An arm is wanted to carry a motor's flange out from a bearing block, leaving the shaft coupling between them open to a hex key. Take the block's face as zero and heights from the shaft's axis; the stage's mounting face is at 22.2 mm and must stay clear. The block has two #10-32 threads 54.8 mm apart at 18 mm, and two 3 mm dowels 22 mm apart at 18, standing out 5.65 mm.

The flange's face is at 44.8 mm. It brings two dowels of the same size and spacing, standing out 6 mm, and two M3 screws 32 mm apart at 18 that reach in 6 mm. A bearing cap near the block rises to 12 mm, and the coupling is 20 mm across. The motor weighs 0.7 kg, with its centre at 82 mm, and gives 0.5 N m. We make 300 stages a year.

Between the cap at 12 mm and the mounting face at 22.2 there is room for a flat bar on one side of the shaft, and that side is enough. At 44.4 by 6.4 mm the motor's weight bends it with 7 × 82/(44.4 × 6.4²/6) = 2 MPa. The coupling stays open on the other three sides.

At the block the bar widens to a foot 66.1 mm wide and 6.4 mm long, which takes the two #10 screws outside the bar. Their 5.1 mm holes leave only 0.65 mm of wall, and the 7.9 mm heads overhang by 0.75 mm. I accept that because the dowels take the shear and each screw sees only about 90 N from the motor's weight.

It is milled from 6061-T6 plate. The sides are cut on edge, so the corners behind the foot are sharp and the heads sit flat. Both ends have reamed 3.03 mm holes, so the arm slips on and off its dowels.

The part in FreeCAD (millimetres):

```python
"""Motor arm."""

import FreeCAD as App
import Part
from FreeCAD import Vector

M3_D, M3_PITCH, M3_DRILL = 3, 0.5, 2.5
UNF10_CLEARANCE = 5.1
MOUTH = 0.2  # chamfer at a tapped hole
LEAD_IN = 0.3  # chamfer at a seat, spigot or dowel hole
TAP_RUNOUT = 3  # pitches drilled beyond a blind thread
DOWEL_SLIP_D = 3.03
REAM_STOCK, REAM_RUNOUT = 0.2, 0.6
LENGTH = 101.6
WIDTH = 66.5
END_Y, SIDE_X = LENGTH / 2, WIDTH / 2
MOUNT_Z = 22.2  # the stage's mounting face, from the shaft's axis
RELIEF_Z = MOUNT_Z - 1
PLATE_INSET = 0.2  # the block and the arm's foot stand back from the stage's sides
BLOCK_T = 12.7
DOWEL_PITCH = 22
DOWEL_DEPTH = 6.5
MOTOR_FACE_Y = END_Y + 67
FLANGE_T = 9.5
FLANGE_Y = MOTOR_FACE_Y - FLANGE_T
ARM_W, ARM_T, ARM_FOOT_L = 44.4, 6.4, 6.4
ARM_Y, ARM_Z = END_Y + BLOCK_T, RELIEF_Z - ARM_T / 2
ARM_L = FLANGE_Y - ARM_Y
ARM_SCREW_PITCH = 54.8
FLANGE_SCREW_PITCH = 32
FLANGE_TAP = 7


def pair(pitch, y, z):
    return [Vector(x, y, z) for x in (-pitch / 2, pitch / 2)]


PLATE_X = SIDE_X - PLATE_INSET
REAR = Vector(0, 1, 0)
FRONT = Vector(0, -1, 0)


def hole(d, depth, point, normal):
    """A hole drilled into a face that looks along normal."""
    return Part.makeCylinder(d / 2, depth, point, -normal)


def chamfered(d, chamfer, depth, point, normal):
    mouth = Part.makeCone(d / 2 + chamfer, d / 2, chamfer, point, -normal)
    return [hole(d, depth, point, normal), mouth]


def tapped(depth, point, normal):
    return chamfered(M3_D, MOUTH, depth, point, normal) + [
        hole(M3_DRILL, depth + TAP_RUNOUT * M3_PITCH, point, normal)
    ]


def seat(d, depth, point, normal):
    return chamfered(d, LEAD_IN, depth, point, normal)


def ream_drill(d):
    return round(d - REAM_STOCK, 1)


def reamed(d, depth, point, normal):
    return seat(d, depth, point, normal) + [
        hole(ream_drill(d), depth + REAM_RUNOUT, point, normal)
    ]


outline = [
    (-PLATE_X, 0),
    (PLATE_X, 0),
    (PLATE_X, ARM_FOOT_L),
    (ARM_W / 2, ARM_FOOT_L),
    (ARM_W / 2, ARM_L),
    (-ARM_W / 2, ARM_L),
    (-ARM_W / 2, ARM_FOOT_L),
    (-PLATE_X, ARM_FOOT_L),
    (-PLATE_X, 0),
]
profile = Part.makePolygon([Vector(x, y, RELIEF_Z - ARM_T) for x, y in outline])
arm = Part.Face(profile).extrude(Vector(0, 0, ARM_T))

holes = []
for point in pair(ARM_SCREW_PITCH, -1, ARM_Z):
    holes.append(hole(UNF10_CLEARANCE, ARM_FOOT_L + 2, point, FRONT))
for normal, y in ((FRONT, 0), (REAR, ARM_L)):
    for point in pair(DOWEL_PITCH, y, ARM_Z):
        holes += reamed(DOWEL_SLIP_D, DOWEL_DEPTH, point, normal)
for point in pair(FLANGE_SCREW_PITCH, ARM_L, ARM_Z):
    holes += tapped(FLANGE_TAP, point, REAR)
for tool in holes:
    arm = arm.cut(tool)

result = arm.removeSplitter()
Part.show(result)
```
